The air hood on the end of an outdoor load bank needs a floor that throws rain outward and gives the travel flap something to shut against.

Datum: middle of the air opening on the wall's outer face; y up, z outward, in mm.

- The opening's lower edge is at y = -408. The wall below it is flat.
- The hood's two sides have their inner faces 807 apart. Their lower edges start at y = -425 on the wall and fall outward at 15°; their wall flanges end at y = -458.
- The shut flap's back face is at z = 117 and must rest on this part. The flap swings outward and up about a hinge axis at y = 405.5, z = 109. Two magnetic catches pull it shut with 30 N each.
- The flap carries a grip tube, 16 in diameter, centred on y = -466, z = 109. It must not be touched.
- Exhaust air reaches 140 °C; outside it may be -20 °C.
- Yearly need: 400.

Water that gets past the louvres must run out and not into the cabinet. The sill therefore leaves the wall below the opening and falls at 15°, some 31 mm over its depth, in line with the lower edges of the hood's sides.

It is a single 1.5 mm mild steel sheet, laser cut and folded once, then powder coated with the hood. The fold leaves 75° between the slope and a flange that lies flat on the wall down to y = -458, level with the flanges beside it. The flange has no holes, as the sill is welded between the two sides. Its length of 807 mm fills the space between them.

The front edge reaches z = 117, so the flap stops on it along the full width; the catches press with only 60 N in all. The underside clears the shut flap's grip tube by about 3.4 mm. As the flap opens, the tube passes below the front edge with about 1.7 mm to spare.

The model, in build123d:

```python
"""Hood sill."""

import math
from build123d import *

SKIN = 1.5
HOOD_W = 810
HOOD_H = 850
HOOD_SLOPE = 15
HOOD_FLANGE_H = 916
FLAP_Z = 117


def hood_fall(z):
    return z * math.tan(math.radians(HOOD_SLOPE))


def folded(points, t, plane):
    """The section of a sheet whose middle line runs through the points; each inside radius is one thickness."""
    line = [Vector(*point) for point in points]
    ways = [(b - a).normalized() for a, b in zip(line, line[1:])]
    lefts = [Vector(-way.Y, way.X) for way in (ways[0], *ways, ways[-1])]
    mitres = [(a + b) * (t / 2 / (1 + a.dot(b))) for a, b in zip(lefts, lefts[1:])]
    with BuildSketch(plane) as section:
        Polygon(*[p - m for p, m in zip(line, mitres)], *[p + m for p, m in zip(line, mitres)][::-1], align=None)
        for k in range(1, len(line) - 1):
            inward = mitres[k] * math.copysign(1, ways[k - 1].cross(ways[k]).Z)
            fillet(section.vertices().sort_by_distance(line[k] + inward)[0], t)
            fillet(section.vertices().sort_by_distance(line[k] - inward)[0], 2 * t)
    return section.sketch


way = -1
reach = FLAP_Z

slope = math.radians(HOOD_SLOPE)
root, tip = way * (HOOD_H - SKIN / math.cos(slope)) / 2, reach - SKIN / 2 * math.sin(slope)
line = [(way * HOOD_FLANGE_H / 2, SKIN / 2), (root - hood_fall(SKIN / 2), SKIN / 2), (root - hood_fall(tip), tip)]
with BuildPart() as piece:
    extrude(folded(line, SKIN, Plane.YZ), amount=HOOD_W / 2 - SKIN, both=True)

result = piece.part
```
